This part lies on a steel rail and carries a 12B roller chain that slides along at 0.26 m/s with empty pallets on it. The rail's top is flat, 50 mm wide and 1,270 mm long. Between its sprockets the chain runs straight, with the underside of its links 12.0 mm above the rail; it is about 18 mm wide. Nothing may stand up into the chain, even after 2 mm of wear. In summer, and with rubbing, the part can get 30 K warmer than on the day it was fitted, and it must not lift off the rail. It is a spare that site staff change from above. The air is dry and the chain is lightly oiled.

Acetal slides well on steel and is sold as flat bar, so the part is a sawn length of 40 x 12 mm bar, 1,270 mm long. Such bar comes at its nominal thickness or a little over, so it is planed to 11.8 mm. At 11.8 mm it stays 0.2 below the unloaded chain and does not push it up between the sprockets.

Heat decides the fastening. Acetal grows about 98 millionths per kelvin more than the steel below it. Held down at points L apart, a strip of thickness t buckles at a strain of π²t²/3L². With screws 1,000 mm apart that is reached after 5 K; at 250 mm it takes about 75 K. So there are five holes, 250 mm apart.

They are for M6 countersunk screws, which are undone from above; the rail has a flush M6 rivet nut under each hole. The countersinks go 2 mm deeper than the heads need, so the chain can wear that much away before it touches steel.

The part in CadQuery (millimetres):

```python
"""Wear strip: its underside lies on the rail at y = 0, y points up, and z runs along the rail from one end."""

import cadquery as cq

CLEARANCE = {3: 3.4, 4: 4.5, 5: 5.5, 6: 6.6, 8: 9, 10: 11, 12: 13.5, 16: 17.5, 20: 22, 24: 26}

RAIL_L = 1270
STRIP = (40, 11.8)
STRIP_SCREWS, STRIP_WEAR = range(-500, 501, 250), 2  # close enough that a warm strip stays flat on its rail

strip = (
    cq.Workplane("XY")
    .box(STRIP[0], STRIP[1], RAIL_L, centered=(True, False, False))
    .faces(">Y")
    .workplane(centerOption="CenterOfMass")
    .pushPoints([(0, y) for y in STRIP_SCREWS])
    .cskHole(CLEARANCE[6], 2.24 * 6 + 2 * STRIP_WEAR, 90)
)

result = strip
```
